The motor of a servo drives this wheel, the fastest one after the motor pinion. Datum: deck surface z = 0, wheel axis; mm.

Requirements:
- Mesh with the motor pinion: 10 teeth, module 0.3, 20°, shift +0.4, axis 9.15 away, teeth z −0.6 to 1.4. Ratio 5.1:1. The motor sits in a moulding, so its distance scatters.
- Turn with a pinion whose hardened knurled spigot, Ø3.08 over the crests, reaches from its shoulder at z 1.1 down to z 0.2. The spigot's end must stand proud as the thrust face.
- Slide in sideways through a lane 16.16 wide, under a roof at z 1.7. The next wheel turns above z 1.5.
- 0.033 N·m at stall, 3,840 rpm unloaded, greased.
- Quantity: 100,000 a year.

Height is short and the load is small, which makes this a thin disc. At stall a tooth carries 0.033 / 0.00765 = 4.3 N. Over 0.8 mm of width and module 0.3 that is 18 MPa before the tooth form is counted, far below what 7075-T6 stands. Aluminium also has a third of brass's weight on a wheel that must start and stop quickly.

The ratio and the 9.15 mm centres give 51 teeth. Their shift of −0.4 balances the pinion's, and the tips come to Ø15.66, so the wheel passes the lane.

The teeth are thinned by 0.04 mm, because a moulded motor seat can bring the pinion a little close.

At 0.8 mm wide, the disc leaves 0.1 mm of the 0.9 mm spigot standing out below. The Ø3 bore is 0.08 mm smaller than the knurl, with a 0.2 mm chamfer at the shoulder end. It is turned from bar and hobbed.

The model, in CadQuery:

```python
"""First wheel. z = 0 is its underside, 0.3 above the deck."""

from math import acos, cos, pi, radians, sin, tan
import cadquery as cq

MOUTH = 0.2  # lead-in of the smallest bores; with the chamfer of what enters it comes to 0.3 or more
PRESSURE_ANGLE, SHIFT, BACKLASH = 20, 0.4, 0.02
MOTOR_BACKLASH = 0.04  # off the first wheel's teeth: it takes up the scatter of the motor's place in the moulding


class Gear:
    def __init__(self, module, teeth, shift, angle=PRESSURE_ANGLE, backlash=BACKLASH):
        self.module = module
        self.teeth = teeth
        self.shift = shift
        self.angle = angle
        self.backlash = backlash


FIRST_WHEEL = Gear(0.3, 51, -SHIFT, backlash=MOTOR_BACKLASH)


def tip_d(gear):
    return gear.module * (gear.teeth + 2 + 2 * gear.shift)


def root_d(gear):
    return tip_d(gear) - 4.5 * gear.module


FINE_BORE = 3
FIRST_B = 0.8


def tooth_plan(gear):
    """Involute teeth, the first of them on +x."""
    pressure = radians(gear.angle)
    base, tip, root = gear.module * gear.teeth / 2 * cos(pressure), tip_d(gear) / 2, root_d(gear) / 2
    thick = gear.module * (pi / 2 + 2 * gear.shift * tan(pressure)) - gear.backlash

    def half_angle(r):
        roll = acos(min(base / r, 1))
        return thick / (gear.module * gear.teeth) + tan(pressure) - pressure - tan(roll) + roll

    def at(r, angle):
        return r * cos(angle), r * sin(angle)

    foot, step = max(base, root), 2 * pi / gear.teeth
    radii = [foot + (tip - foot) * k / 4 for k in range(5)]
    plan = cq.Workplane("XY").moveTo(*at(root, -half_angle(foot)))
    for k in range(gear.teeth):
        middle = k * step
        rising = [at(r, middle - half_angle(r)) for r in radii]
        falling = [at(r, middle + half_angle(r)) for r in reversed(radii)]
        if foot > root:
            plan = plan.lineTo(*rising[0])
        plan = (
            plan.spline(rising[1:], includeCurrent=True)
            .threePointArc(at(tip, middle), falling[0])
            .spline(falling[1:], includeCurrent=True)
        )
        if foot > root:
            plan = plan.lineTo(*at(root, middle + half_angle(foot)))
        plan = plan.threePointArc(at(root, middle + step / 2), at(root, middle + step - half_angle(foot)))
    return plan.close()


gear = FIRST_WHEEL
width = FIRST_B
bore = FINE_BORE

wheel = (
    tooth_plan(gear)
    .extrude(width)
    .cut(cq.Workplane("XY").circle(bore / 2).extrude(width))
    .faces(">Z")
    .edges(cq.selectors.RadiusNthSelector(0))
    .chamfer(MOUTH)
)

result = wheel
```
